- Front and housing of a temperature controller in a laboratory stirrer's steel panel.
- Panel: 0.8 mm plus paint, cut-out 68.2 mm square (IEC 61554). It goes in from the front, without tools.
- Datum: cut-out centre on the panel's face; x right, y up, mm.
- Display board, 61 square, front face 7 behind the panel, fixing holes at (±26.5, ±26.5). A second board sits 10 behind it.
- On the board: display 37.6 x 19 at (0, 13.5), its face 1 in front of the panel; 3 mm lamps at x = -15, 0, 15, y = -14; keys 11.5 x 7.2 at the same x, y = -26.5.
- In front: a label 69.6 square, 0.25 thick, set flush, and behind it a red window 42.5 x 23.5 x 0.75.
- Shield the mains plugs from drips to 50 behind the panel; a motor starts at 59.
- Wiped with ethanol. 4,000 a year.

Mains plugs sit inside, so the case is flame-retardant ABS, and with this many openings and seats it is injection moulded in one piece.

A 72 mm bezel, 3 mm high, covers the cut-out. Behind it a 67.6 mm sleeve runs back 36 mm. Its roof continues to 56 mm as a hood over the plugs, 3 mm short of the motor.

Four catch arms are cut into the sleeve's sides, rooted at the rear and about 20 mm long. Their barbs stand out 1.8 mm; passing the panel strains the arms by about 1.2%. The barbs' slopes start 0.6 mm behind the bezel, within the panel's thickness, so they wedge it tight, paint included. Small crush ribs centre the sleeve.

Four bosses put the display board 7 mm behind the panel, with 2.3 mm pilots for tapping screws. The face is 2 mm thick, recessed for label and window. Key openings leave 0.4 mm all round. Walls have 0.6 degrees of draft.

The part in CadQuery (millimetres):

```python
"""Controller case."""

import cadquery as cq

DRAFT = 0.6
BEZEL, BEZEL_H, FILM, FILM_T, FACE_T = 72, 3, 69.6, 0.25, 2
FACE_Z = BEZEL_H - FILM_T
SLEEVE, SLEEVE_IN, SLEEVE_L = 67.6, 63, 36
HOOD_L, HOOD_H = 56, 8  # the sleeve's roof runs on, and sheds spills behind the mains plugs
CATCH_Y, CATCH_W, CATCH_L, CATCH_SLOT = 18, 10, 21, 2  # panel catches
BARB, BARB_START, BARB_FALL = 1.8, 0.6, 0.5  # the barbs' slopes start within the panel and wedge it tight
RIB_AT, RIB_W, RIB_H, RIB_L = 29, 1.2, 0.28, 8  # crush ribs centre the sleeve in its cut-out
WINDOW_Y = 13.5
FILTER = (42.5, 23.5)
FILTER_T = 0.75
DISPLAY = (37.6, 19)
KEY_XS = (-15, 0, 15)
KEY_Y = -26.5
KEY = (11.5, 7.2)
KEY_GAP = 0.4
KEY_HOLE = (KEY[0] + 2 * KEY_GAP, KEY[1] + 2 * KEY_GAP)
LAMP_Y = -14
LAMP_HOLE = 3.3
BOARD_Z = -7
BOSSES, BOSS_D, PILOT = [(x, y) for x in (-26.5, 26.5) for y in (-26.5, 26.5)], 6.4, 2.3


def rounded_square(size, radius):
    """A square sketch with rounded corners."""
    return cq.Sketch().rect(size, size).vertices().fillet(radius)


def sleeve_room():
    """The hollow of the controller's case."""
    return (
        cq.Workplane("XY", origin=(0, 0, FACE_Z - FACE_T))
        .placeSketch(rounded_square(SLEEVE_IN, 1))
        .extrude(FACE_T - FACE_Z - HOOD_L, taper=-DRAFT)
    )


x, tip = SLEEVE / 2, -BARB_START - BARB_FALL

part = cq.Workplane("XY").placeSketch(rounded_square(BEZEL, 1.5)).extrude(BEZEL_H)
film = (
    cq.Workplane("XY", origin=(0, 0, FACE_Z))
    .placeSketch(rounded_square(FILM + 0.4, 1))
    .extrude(FILM_T)
)
sleeve = cq.Workplane("XY").placeSketch(rounded_square(SLEEVE, 2)).extrude(-HOOD_L, taper=DRAFT)
part = part.cut(film).union(sleeve).cut(sleeve_room())

below_hood = (
    cq.Workplane("YZ")
    .polyline([(-x, -SLEEVE_L), (-x, -HOOD_L), (x - HOOD_H / 2, -HOOD_L), (x - HOOD_H, -SLEEVE_L)])
    .close()
    .extrude(x, both=True)
)
part = part.cut(below_hood)

# four catch arms, rooted at the rear
arms = (
    cq.Workplane("YZ")
    .pushPoints([(y, -BARB_START - CATCH_L / 2) for y in (-CATCH_Y, CATCH_Y)])
    .rect(CATCH_W, CATCH_L)
    .extrude(BEZEL / 2, both=True)
)
slots = (
    cq.Workplane("YZ")
    .pushPoints([(y, -CATCH_L / 2) for y in (-CATCH_Y, CATCH_Y)])
    .rect(CATCH_W + 2 * CATCH_SLOT, CATCH_L)
    .extrude(BEZEL / 2, both=True)
    .cut(arms)
)
part = part.cut(slots)

for y in (-CATCH_Y, CATCH_Y):
    barb = (
        cq.Workplane("XZ", origin=(0, y, 0))
        .polyline([
            (x - 1, -BARB_START),
            (x - 1, -8),
            (x - 0.2, -8),
            (x + BARB, tip - 0.6),
            (x + BARB, tip),
            (x, -BARB_START),
        ])
        .close()
        .extrude(CATCH_W / 2, both=True)
    )
    part = part.union(barb).union(barb.mirror("YZ"))

for y in (-RIB_AT, RIB_AT):
    rib = (
        cq.Workplane("XZ", origin=(0, y, 0))
        .polyline([
            (x - 1, 0),
            (x - 1, -RIB_L),
            (x - 0.2, -RIB_L),
            (x + RIB_H - 0.02, -1.5),
            (x + RIB_H, 0),
        ])
        .close()
        .extrude(RIB_W / 2, both=True)
    )
    for angle in (0, 90, 180, 270):
        part = part.union(rib.rotate((0, 0, 0), (0, 0, 1), angle))

bosses = (
    cq.Workplane("XY", origin=(0, 0, BOARD_Z))
    .pushPoints(BOSSES)
    .circle(BOSS_D / 2)
    .extrude(FACE_Z - FACE_T - BOARD_Z, taper=-DRAFT)
)
pilots = (
    cq.Workplane("XY", origin=(0, 0, BOARD_Z))
    .pushPoints(BOSSES)
    .circle(PILOT / 2)
    .extrude(FACE_Z - FACE_T - BOARD_Z)
)
part = part.union(bosses).cut(pilots)

face = cq.Workplane("XY", origin=(0, 0, FACE_Z))
rebate = (
    face.center(0, WINDOW_Y)
    .rect(FILTER[0] + 0.4, FILTER[1] + 0.4)  # the window's rebate
    .extrude(-FILTER_T)
)
window = face.center(0, WINDOW_Y).rect(DISPLAY[0] + 0.8, DISPLAY[1] + 0.8).extrude(-FACE_T)
keys = (
    face.pushPoints([(key_x, KEY_Y) for key_x in KEY_XS])
    .rect(*KEY_HOLE)
    .extrude(-FACE_T)
    .edges("|Z")
    .fillet(0.8)
)
lamps = (
    face.pushPoints([(key_x, LAMP_Y) for key_x in KEY_XS])
    .circle(LAMP_HOLE / 2)
    .extrude(-FACE_T)
)

result = part.cut(rebate).cut(window).cut(keys).cut(lamps)
```
